Each bottom corner of a floor-standing machine's steel tube frame needs a part that joins it to a levelling foot and a swivel castor. From the frame's outer corner, a hollow 50 mm square post covers 0–50 mm both ways and 50 mm wide sills continue along x and y; the foot's M16 stud stands at (25, 25) and may pass up into the post, while the castor's 74 mm square, 3 mm thick top plate is centred at (155, 50), with M6 × 12 screws from below on a 56 mm square. Rolling over an uneven floor puts up to 2.7 kN on one castor, whose wheel can trail 28 mm inward of its swivel axis, and 960 parts are needed a year.

The part spreads a castor's load into the frame and holds the threads for foot and castor, so a flat plate is enough. I use S235, which welds to the frame, laser-cut at 210 × 90 × 10 mm. The castor's plate ends at x = 192 and y = 87, so it lies fully on this one.

The worst bending is at the sill's inner edge, y = 50. There 2.7 kN × 28 mm = 76 N m acts on the castor plate's 74 mm width. With a section modulus of 74 × 10² / 6 = 1,233 mm³ that gives 61 MPa, well below the steel's 235 MPa.

Ten millimetres also gives the M16 stud five turns. The M6 × 12 screws pass the 3 mm castor plate and end 1 mm below the top face, so those under the sill don't push against it. All five holes are drilled and tapped in a jig before welding. The corners are rounded to 3 mm.

CAD program (CadQuery, mm):

```python
"""Base foot plate."""

import cadquery as cq

FOOT_PLATE = (210, 90)
FOOT_PLATE_T = 10
FOOT_THREAD = 16
BASE_FOOT = (25, 25)
BASE_CASTOR = (155, 50)
CASTOR_SCREWS_D = 6
CASTOR_SCREWS_SPACING = 2 * 28

plate = (
    cq.Workplane("XY")
    .box(*FOOT_PLATE, FOOT_PLATE_T, centered=(False, False, True))
    .edges("|Z")
    .fillet(3)
    .faces(">Z")
    .workplane(origin=(*BASE_FOOT, 0))
    .hole(FOOT_THREAD)
    .faces(">Z")
    .workplane(origin=(*BASE_CASTOR, 0))
    .rarray(CASTOR_SCREWS_SPACING, CASTOR_SCREWS_SPACING, 2, 2)
    .hole(CASTOR_SCREWS_D)
)

result = plate
```
